Powder poured from a cup must run into a tube whose mouth is only 26 mm wide inside. The datum is the centre of that mouth, at rim height; distances run back toward the cup.

What is fixed:
- The floor line is 3.4 mm above the rims at 9.7 mm, where it may end, and rises at 19°.
- Tubes pass underneath and need 2 mm of clearance.
- The upright cup, 58 mm across, has its axis at 143 mm and its rim 51 mm up. Keep 2 mm away from it.
- When tipped, its pouring edge is near 98 mm.
- Four 8 mm posts are joined below, at 88 mm (15.5 mm either side) and 29 mm (7 mm either side).
- A motor shakes it at 100 Hz with 9 N.

It is washed often, and the powder is abrasive. Quantity: ten a year.

The trough must be wide under the cup and narrow over the tube, with no corner where powder stays. A cone does both, and it forms from a flat blank without stretching the sheet. A simple press tool is enough for ten a year. 316 stands washing and welds to the posts.

The cone's half angle is 10°. It narrows from about 43 mm at the top to a half-round lip of 8.5 mm radius, 17 mm wide. At 9.7 mm from its centre the tube's mouth is still 17.3 mm wide, so the whole lip lies over the opening.

The sheet is 1 mm thick. That leaves about 2.5 mm between the lip's underside and the rims, and keeps the shaken mass low.

The floor line is 120 mm long. Its upper end would run into the upright cup, so a round notch of 26 mm radius cuts 12.5 mm into it and leaves about 2.5 mm of air.

The part in CadQuery (millimetres):

```python
"""Chute. A pressed trough along x, 43 wide inside at the top and 17 at the lip; z = 0 is its floor.

The origin is not the tube's mouth but the floor line's upper end, before the notch is cut; x runs down the floor to the lip at 120, and the slope of 19 degrees is left out."""

import math
import cadquery as cq

CHUTE_L, CHUTE_T, CHUTE_TAPER, CHUTE_LIP_R, CHUTE_TOP_DEPTH = 120, 1, 10, 8.5, 9.5
CHUTE_APEX = CHUTE_L + CHUTE_LIP_R / math.tan(math.radians(CHUTE_TAPER))
CHUTE_NOTCH_R, CHUTE_NOTCH_DEPTH, CHUTE_TIP = 26, 12.5, 1.5
TROUGH = cq.Location((CHUTE_APEX, 0, 0), (0, CHUTE_TAPER - 90, 0))  # the cone's apex, with z along its axis


def trough_cone(grown=0):
    """The cone that the trough's inside lies on, or one that is so much larger; it lies on the x axis."""
    taper, length = math.radians(CHUTE_TAPER), CHUTE_APEX + 20
    cone = cq.Solid.makeCone(0, length * math.tan(taper), length)
    return cq.Workplane(obj=cone.moved(TROUGH * cq.Location((0, 0, -grown / math.sin(taper)))))


notch = (
    cq.Workplane("XY", origin=(CHUTE_NOTCH_DEPTH - CHUTE_NOTCH_R, 0, CHUTE_TOP_DEPTH))
    .circle(CHUTE_NOTCH_R)
    .extrude(-2 * CHUTE_TOP_DEPTH)
)

chute = (
    cq.Workplane("XZ")
    .polyline([(CHUTE_TIP, -2 * CHUTE_T), (CHUTE_L, -2 * CHUTE_T), (CHUTE_L, CHUTE_LIP_R), (CHUTE_TIP, CHUTE_TOP_DEPTH)])
    .close()
    .extrude(CHUTE_NOTCH_R, both=True)
    .intersect(trough_cone(CHUTE_T))
    .cut(trough_cone())
    .cut(notch)  # room for the cup
)

result = chute
```
